Hoses and cables have to get from the pump, outside the tank, to a dry well in the tank's middle, with spray liquid all round them. Design the passage.

The tank is HDPE with 3 mm walls. Measured from its vertical axis, the flat outer wall is at 93 mm and has a 26 mm opening. The well's wall lies at 30 to 33 mm and has a 25 mm opening on the same horizontal line. The piece may stand up to 5 mm into the well.

Two 6 mm hoses pass through, centred 6.5 mm above that line and 3.2 mm to each side. Below them run one 3 mm and two 2.5 mm cables. The well's floor is 13 mm below the line, and water that gets into the well should run out this way. There is no load beyond the hoses' own stiffness. The joints are tested at 0.2 bar. We build 200 drones a year.

Both walls are HDPE, so a turned HDPE tube can be welded to them without any seal. The upper hoses set the bore: their far side is √(3.2² + 6.5²) + 3 = 10.2 mm from the centre, so the bore is 21 mm. Its lowest point is then 2.5 mm above the well's floor, and only that depth of water stays behind.

The nose tapers from 25.4 to 25.8 mm behind a short lead-in, over 7.5 mm. It is fused into the 25 mm hole and ends 3 mm inside the well. The shank, at 25.8 mm, passes the 26 mm outer hole untouched, so no melt is wiped off on the way. A flange 32 mm across and 2 mm thick is welded to the outer wall. The bore is chamfered by 0.5 mm at the flange, or its edge would cut into the hoses. Its other edge, at the nose, has the same chamfer, for the hoses bend there as they enter the well, and a sharp edge would cut into them just the same. Of the tip's wall of 1.6 mm, 1.1 mm is left at the end face.

CAD program (build123d, mm):

```python
"""Hose conduit. Its nose is fused into the well's wall, and its flange on to the flat outer wall. That wall's face is z = 0, 93 mm from the tank's axis, and z points out of the tank."""

from build123d import *

NICHE_Y = 93
WELD_BITE = (0.4, 0.8)
WELD_LEAD = 1.5
CONDUIT_D = 25
CONDUIT_BORE = 21
CONDUIT_HEAD = 32
CONDUIT_FROM = 27
CONDUIT_LAND = 9
HEAD_T = 2


def section(points):
    """A half section for revolving about z, from (radius, z)."""
    with BuildSketch(Plane.XZ) as s:
        Polygon(*points, align=None)
    return s.sketch


def turned(points):
    with BuildPart() as p:
        revolve(section(points), Axis.Z)
    return p.part


CONDUIT_L = NICHE_Y - CONDUIT_FROM


def weld_land(hole, start, end):
    """The half section of a land that goes into that hole, from its lead-in at z = start up to its thick end."""
    thin, thick = WELD_BITE
    return [((hole - thick) / 2, start), ((hole + thin) / 2, start + WELD_LEAD), ((hole + thick) / 2, end)]


def conduit_outside():
    nose = weld_land(CONDUIT_D, -CONDUIT_L, CONDUIT_LAND - CONDUIT_L)
    return [*nose, (nose[-1][0], 0), (CONDUIT_HEAD / 2, 0), (CONDUIT_HEAD / 2, HEAD_T)]


bore = CONDUIT_BORE / 2

result = turned([(bore, 0.5 - CONDUIT_L), (bore + 0.5, -CONDUIT_L), *conduit_outside(), (bore + 0.5, HEAD_T), (bore, HEAD_T - 0.5)])
```
